When a drone's folding arm is open, a sprung pin drops into a steel bush in the arm and stops it from swinging. The arm is a thin tube, and this part holds the bush inside it.

- Tube bore: 24 mm wide and 36 mm high, with 3.4 mm bevels at the corners. The part goes in from the open end.
- Bush: 9.95 mm shank, 8 mm long, under a 12 mm head. It enters from above on the tube's vertical centreline and is glued in, and its head rests on this part 17.8 mm above the tube's axis.
- Side load from the pin: 34 N either way, plus knocks in handling. The arm's bending is carried elsewhere.
- Four cables of up to 3.5 mm, with 4 mm connectors, must pass along the tube, two on each side.
- Needed: 160 a year, for outdoor use.

Since 34 N is a small load, the cables set the shape. An I-section leaves a lane 5.5 mm wide between its 13 mm web and each tube wall, enough for the 4 mm connectors. The flanges follow the bore with 0.2 mm all round for adhesive, which puts the top face at the required 17.8 mm.

A 10 mm bore runs through the full height, so it can be reamed in one pass, and the block fits either way up. It leaves 1.5 mm of web on each side. A length of 14 mm leaves 2 mm at each end of the bore. The pin's load on the bush seat is only 34/(10 × 8) = 0.4 MPa.

The block is milled from 6061-T6, because the bush needs a true bore and the profile is constant. It is anodised with the bore masked, to keep the reamed size.

CAD program (build123d, mm):

```python
"""Lock block. At the lock, it only holds the pin's bush against the swing. z runs along the tube's axis, and y is up."""

import math
from build123d import *

BOND = 0.2  # play of a glued seat
ARM_W = 26
ARM_H = 38
ARM_BEVEL = 4
ARM_WALL = 1
LOCK_BLOCK_L = 14
BLOCK_WEB = 13
BLOCK_FLANGE = 3
BUSH_D = 10
RAISED = (Align.CENTER, Align.CENTER, Align.MIN)
FRONT = (0, -1, 0)


def facing(point, way, x=None):
    """The place at a point whose z runs that way."""
    return Plane(point, x_dir=x, z_dir=way).location


def outline(corners, r=0):
    """A face inside corners (x, y) or (x, y, radius)."""
    points, arcs = [Vector(c[0], c[1]) for c in corners], []
    for k, corner in enumerate(corners):
        p, radius = points[k], corner[2] if len(corner) > 2 else r
        a, b = (points[k - 1] - p).normalized(), (points[(k + 1) % len(points)] - p).normalized()
        half = math.radians(a.get_angle(b)) / 2
        leg = radius / math.tan(half)
        arcs.append((p + a * leg, p + (a + b).normalized() * (radius / math.sin(half) - radius), p + b * leg))
    edges = []
    for arc, following in zip(arcs, arcs[1:] + arcs[:1]):
        if (arc[0] - arc[2]).length > 1e-6:
            edges.append(Edge.make_three_point_arc(*arc))
        if (arc[2] - following[0]).length > 1e-6:
            edges.append(Edge.make_line(arc[2], following[0]))
    face = Face(Wire(edges))
    return face if face.normal_at().Z > 0 else -face


def bore(at, way, d, depth):
    """A plain hole in the part that is being built."""
    with Locations(facing(at, way)):
        Cylinder(d / 2, depth, align=RAISED, mode=Mode.SUBTRACT)


def arm_section(inset=0):
    """Corners of the flat-faced tube, or of what lies so far inside it."""
    w, h, b = ARM_W / 2 - inset, ARM_H / 2 - inset, ARM_BEVEL - inset * (2 - math.sqrt(2))
    return [(w, b - h), (w, h - b), (w - b, h), (b - w, h), (-w, h - b), (-w, b - h), (b - w, -h), (w - b, -h)]


def root_block_profile(web_t=BLOCK_WEB):
    (w, _), (_, shoulder), (top, h) = arm_section(ARM_WALL + BOND)[:3]
    neck, web = h - BLOCK_FLANGE - 1, web_t / 2
    side = [(top, -h, 0), (w, -shoulder, 0), (w, -neck, 0), (web, -neck, 3.5), (web, neck, 3.5), (w, neck, 0), (w, shoulder, 0), (top, h, 0)]
    return outline(side + [(-x, -y, r) for x, y, r in side])


length = LOCK_BLOCK_L

with BuildPart() as block:
    extrude(root_block_profile(), length / 2, both=True)
    bore((0, ARM_H / 2, 0), FRONT, BUSH_D, ARM_H)

result = block.part
```
